- Lower half of a slide-out battery case for a small drone. Users pull it out rearward by hand.
- Datum: z = 0 at the joint with the upper half, x = 0 on the middle line, y = 0 at the case's front, y rearward.
- Upper half: 33.2 x 75.2 mm outside, with 1.1 mm walls and a rebate 0.5 mm wide and high along their inner edge. Two posts in it reach down to z 0 over the charging board's holes.
- Bay in the drone: 33.8 mm wide, with rails at z -11.4. The drone's tail ends at y 78.5.
- Pouch cell: 30 x 55 x 11 mm, 36 g, y 17.5 to 72.5, on a 0.5 mm foam pad that is glued to cell and case. Its top may reach z 1.3.
- Charging board: 30.6 wide, y 1.3 to 16, 0.8 mm thick, top at z 0. It has 1.3 mm holes at (-12.9, 3.6) and (8.3, 14).
- USB socket on the +x side at y 7.4. It needs 8.6 mm of width, from z -0.6 up.
- Power socket in the middle of the front: 10 mm wide, y 0 to 7, from z 0 up.
- 100,000 a year.

A pouch cell has no strength of its own, so the case must enclose it and stop it sliding. I mould a tray in ABS with 1.1 mm walls and floor. ABS welds well by ultrasound, and a permanent joint keeps users away from the cell. A step 0.4 mm wide and high stands on the tray's edge and fits the upper half's rebate with 0.1 mm free beside it and above it. A step that filled the rebate would have nothing to melt, so this one carries a ridge on top, 0.3 mm high, 0.35 mm wide at its foot and 0.05 mm at its tip. The ridge reaches 0.2 mm higher than the rebate, and the halves close by that much as it melts. Its section of 0.06 mm² fills the 0.04 mm² above the step, and the rest has room in the 0.05 mm² beside it. Step and ridge are left out over 10.2 mm at the front, for the power socket.

The inside is 31 mm wide at the joint and slightly less at the floor, so the cell has at least 0.3 mm on each side. Short ribs stop it at both ends, with 0.2 to 0.3 mm free in front and 0.3 to 0.4 mm behind. The front ribs catch only about 0.8 mm of its width on each side, so the glued pad must hold it first.

Two posts carry the charging board. Their pins stand in its holes and end 0.1 mm below its top, and the upper half's posts hold it down, so it needs no screws. Two thinner posts support it elsewhere. The edge is notched 0.6 mm deep for the USB socket.

At the rear a ledge, 22 mm wide and 1.2 mm thick, stands out 3 mm for the fingers, without reaching past the tail's end. The lower edges are rounded by 0.8 mm.

The model, in FreeCAD:

```python
"""Battery tray. In this program the joint lies at z = 26.5 and the case's front at y = -8."""

import math
import FreeCAD as App
import Part
from FreeCAD import Vector

WALL = 1.2
RIB = 1.1
DRAFT = 0.6  # degrees on ribs, bosses and deep walls
LEAN = 1  # degrees on shallow walls
PLAY = 0.1  # clearance at the board and the power socket
BOSS_D = 3.2
LIGHT_PIN_D = 1.2
PACK_HALF, PACK_Y, PACK_Z, PACK_SEAM, PACK_WALL = 16.6, (-8, 67.2), (15.2, 34.1), 26.5, 1.1
WELD_STEP = 0.4  # width and height of the step that enters the upper half's 0.5 mm rebate
WELD_RIDGE = (0.35, 0.05, 0.3)  # the ridge on it that melts: width at foot and tip, height
GRIP_HALF, GRIP_OUT = 11, 3
CHARGE_BOARD, CHARGE_PINS = (15.3, -6.7, 8), [(-12.9, -4.4), (8.3, 6)]
CHARGE_RESTS = [(12.3, -0.6), (0.75, 6.8)]
USB_Y, USB_NOTCH = -0.6, (8.6, 0.6, 3.2)  # USB Micro-B receptacle: width, below and above the board's top
POWER_SOCKET = (10, 7, 4.5)
SMALL_T = 0.8


def tan(degrees):
    return math.tan(math.radians(degrees))


def inside(outline, by):
    """A rectangle (x0, x1, y0, y1, corner radius) with every side moved inward."""
    x0, x1, y0, y1, r = outline
    return x0 + by, x1 - by, y0 + by, y1 - by, r and max(r - by, 0)


def sketch(outline, z):
    """The rectangle's wire at height z."""
    x0, x1, y0, y1, r = outline
    if not r:
        return Part.makePolygon([Vector(x, y, z) for x, y in ((x0, y0), (x1, y0), (x1, y1), (x0, y1), (x0, y0))])
    centres = [(x1 - r, y1 - r), (x0 + r, y1 - r), (x0 + r, y0 + r), (x1 - r, y0 + r)]
    arcs = [Part.makeCircle(r, Vector(x, y, z), Vector(0, 0, 1), 90 * i, 90 * i + 90) for i, (x, y) in enumerate(centres)]
    edges = []
    for here, after in zip(arcs, arcs[1:] + arcs[:1]):
        edges += [here, Part.makeLine(here.Vertexes[-1].Point, after.Vertexes[0].Point)]
    return Part.Wire(edges)


def prism(outline, z0, z1, lean=0):
    """The outline at z0 extruded to z1, its sides leaning in by the draft angle."""
    foot = sketch(outline, z0)
    if not lean:
        return Part.Face(foot).extrude(Vector(0, 0, z1 - z0))
    return Part.makeLoft([foot, sketch(inside(outline, abs(z1 - z0) * tan(lean)), z1)], True, True)


def cone(at, d, z0, z1, lean):
    """Diameter d at z0, narrowing toward z1 by the draft angle."""
    high = abs(z1 - z0)
    return Part.makeCone(d / 2, d / 2 - high * tan(lean), high, Vector(at[0], at[1], z0), Vector(0, 0, z1 - z0))


def both(solid):
    return [solid, solid.mirror(Vector(0, 0, 0), Vector(1, 0, 0))]


def bosses(spots, d, tip, root):
    """Drafted posts, of diameter d at their free end."""
    return [cone(at, d, tip, root, -DRAFT) for at in spots]


def ribs(x0, x1, y0, y1, tip, root, lean=DRAFT):
    """A drafted rib and its mirror image, sized at the free edge."""
    return both(prism((x0, x1, y0, y1, 0), tip, root, -lean))


def pack_outline(depth):
    return inside((-PACK_HALF, PACK_HALF, PACK_Y[0], PACK_Y[1], 2.5), depth)


def pack_half(depth):
    return prism(pack_outline(depth), PACK_SEAM, PACK_Z[0] + depth, LEAN)


def weld_step():
    """The step along the wall's inner edge, with the ridge in the middle of its top."""
    top, (foot, tip, high) = PACK_SEAM + WELD_STEP, WELD_RIDGE
    land, slope = (WELD_STEP - foot) / 2, math.degrees(math.atan((foot - tip) / 2 / high))
    step = prism(pack_outline(PACK_WALL - WELD_STEP), PACK_SEAM, top)
    step = step.fuse(prism(pack_outline(PACK_WALL - WELD_STEP + land), top, top + high, slope))
    step = step.cut(prism(pack_outline(PACK_WALL), PACK_SEAM, PACK_Z[1]))
    return step.cut(prism(pack_outline(PACK_WALL - land), top, top + high, -slope))


def usb_notch():
    width, below, above = USB_NOTCH
    mouth = (PACK_HALF - 2, PACK_HALF + 1, USB_Y - width / 2, USB_Y + width / 2, 0)
    return prism(mouth, PACK_SEAM, PACK_SEAM + above, LEAN).fuse(prism(mouth, PACK_SEAM, PACK_SEAM - below, LEAN))


def power_notch():
    half = POWER_SOCKET[0] / 2 + PLAY
    return prism((-half, half, PACK_Y[0] - 1, PACK_Y[0] + 2, 0), PACK_SEAM, PACK_SEAM + POWER_SOCKET[2] + PLAY, DRAFT)


floor, board_z = PACK_Z[0] + PACK_WALL, PACK_SEAM - SMALL_T
tray = pack_half(0)
tray = tray.makeFillet(0.8, [e for e in tray.Edges if abs(e.CenterOfMass.z - PACK_Z[0]) < 1e-3])
tray = tray.fuse(prism((-GRIP_HALF, GRIP_HALF, PACK_Y[1] - 3, PACK_Y[1] + GRIP_OUT, 2), PACK_SEAM, PACK_SEAM - WALL))  # finger ledge
tray = tray.cut(pack_half(PACK_WALL))
tray = tray.fuse(weld_step().cut(power_notch())).removeSplitter()
# end stops of the cell
for x0, x1, y0, y1 in (
    (PACK_HALF - 2.4, PACK_HALF - 0.6, CHARGE_BOARD[2] + PLAY, CHARGE_BOARD[2] + PLAY + RIB),
    (GRIP_HALF - RIB, GRIP_HALF, PACK_Y[1] - 2.3, PACK_Y[1] - 0.6),
):
    tray = tray.fuse(ribs(x0, x1, y0, y1, PACK_SEAM, floor))
tray = tray.fuse(bosses(CHARGE_PINS, BOSS_D - 0.4, board_z, floor))
tray = tray.fuse([cone(at, LIGHT_PIN_D, board_z, PACK_SEAM - PLAY, 5) for at in CHARGE_PINS])
tray = tray.fuse(bosses(CHARGE_RESTS, BOSS_D - 1, board_z, floor))
tray = tray.cut(usb_notch())

result = tray.removeSplitter()
Part.show(result)
```
